Robot elbows get driven into their end stops by mistake. This part must absorb that blow, 110 J, in either direction, and then be cheap to replace.

It sits on the lower arm around a cast horn. Measured from the elbow axis, the horn spans radii 94 to 117 and 8° to each side of its centre line, and stands 25 mm above a flat seat. These are its sizes at the seat; all its sides lean in by 1.5° toward the top. The seat is a disc 56 mm across, centred 114 mm from the axis; beyond it the arm lies 7 mm lower. The horn may see 20 kN at most. The seat has two M5 threads, 11 mm to each side of the centre line and 126 mm from the axis; they must not carry the blow.

At each end of the working range a radial stop face on the elbow stands 30° from the horn's centre line. First contact should come 2° later. Near one of these faces the elbow overhangs the space beside the horn, 28 mm above the seat; it never reaches over the threads. Expect grease and workshop dust. 300 a year.

Both directions can share one piece: a block on each side of the horn, joined by a bridge round its outer end. The horn then takes the push directly.

The material is polyurethane of about 60 Shore D, milled from 25 mm plate. At 300 a year a mould isn't needed for a flat outline. The thickness matches the horn and leaves 3 mm under the elbow.

Contact at 28° less the horn's 8° leaves 20°, about 37 mm at mid radius. With 0.5 mm of play at the horn, each block is about 36 mm long. Its section is 23 × 25 = 575 mm², so 19 kN is 33 MPa. With a roughly straight force line, 110 J takes 2 × 110 / 19,000 = 11.6 mm, or 32% of the block's length. That figure needs a crash test.

The bridge is about 18 mm deep and has two slots for 6 mm shoulder screws, each 6.6 mm wide and 14 mm long, at right angles to the centre line. Their shoulders tighten on the seat, so the plastic isn't squeezed. Their heads reach 29.5 mm above the seat, outside the elbow's path.

The slots and a loose recess keep the push off the screws. A casting can be 0.5 mm off: a recess with the exact outline of the horn's foot would jam on a wide horn, and round holes, with 0.3 mm of play at each shoulder, would let the screws take the push first on a narrow one. The squeezed block also drags the root of the bridge sideways, by 32% of the 6 mm from the horn to the root's middle, or about 2 mm. So the recess has 0.5 mm to spare on each side and 1 mm at the horn's end, and each shoulder has 4 mm to either side in its slot. The bridge can shift by 3.7 mm: 0.5 mm for the wider recess, 0.5 mm for the casting, 0.7 mm for the lean of the horn's sides and 2 mm for the drag. On a narrow horn the loose piece can bring first contact 0.5° early or late.

The block is also a wedge, of about 14° at full squeeze. Friction below tan 7° = 0.12 lets it slide outward, and the screws could then see up to 2 × 19 × sin 7° = 4.6 kN. Grease may bring friction that low, so the crash test must include greased faces.

The model, in CadQuery:

```python
"""J3 damper."""

import math
import cadquery as cq

CLEARANCE = 6.6  # for the 6 mm shoulder of an ISO 7379 screw
DAMPER_T, DAMPER_BRIDGE = 25, 18
HORN_PLAY, SCREW_TRAVEL = (0.5, 1), 3.7  # beside the cast horn and beyond its end; each way along a screw's slot, so that the horn takes the push
INNER, OUTER, HORN, BLOCK = 94, 117, 8, 20  # radii, and degrees: half the horn, and each block of the damper


def leaning(radius, angle):
    """A point (x, z) of a side view, at an angle forward of upright."""
    return radius * math.sin(math.radians(angle)), radius * math.cos(math.radians(angle))


def both_hands(points):
    """An outline from its right half."""
    return points + [(-x, *rest) for x, *rest in points[::-1]]


def damper_outline():
    """A block on each side of the horn, and the bridge that joins them round its end; the third number rounds that corner."""
    beside, beyond = HORN_PLAY
    recess = [(x + beside, y, r) for (x, y), r in ((leaning(OUTER + beyond, HORN), 5), (leaning(INNER, HORN), 1))]
    return both_hands(recess + [
        (*leaning(INNER, HORN + BLOCK), 1),
        (*leaning(OUTER, HORN + BLOCK), 1),
        (*leaning(OUTER + 2, HORN + 6), 6),
        (leaning(OUTER, HORN)[0] + 4, OUTER + DAMPER_BRIDGE, 8),
    ])


outline = damper_outline()
damper_screws = [(x, OUTER + DAMPER_BRIDGE / 2) for x in (-11, 11)]

block = cq.Workplane("XY").polyline([(x, y) for x, y, r in outline]).close().extrude(DAMPER_T)
for x, y, r in outline:
    block = block.edges("|Z").edges(cq.selectors.NearestToPointSelector((x, y, DAMPER_T / 2))).fillet(r)

# long holes for the screws
slots = (
    cq.Workplane("XY")
    .pushPoints(damper_screws)
    .slot2D(2 * SCREW_TRAVEL + CLEARANCE, CLEARANCE)
    .extrude(DAMPER_T)
)

result = block.cut(slots)
```
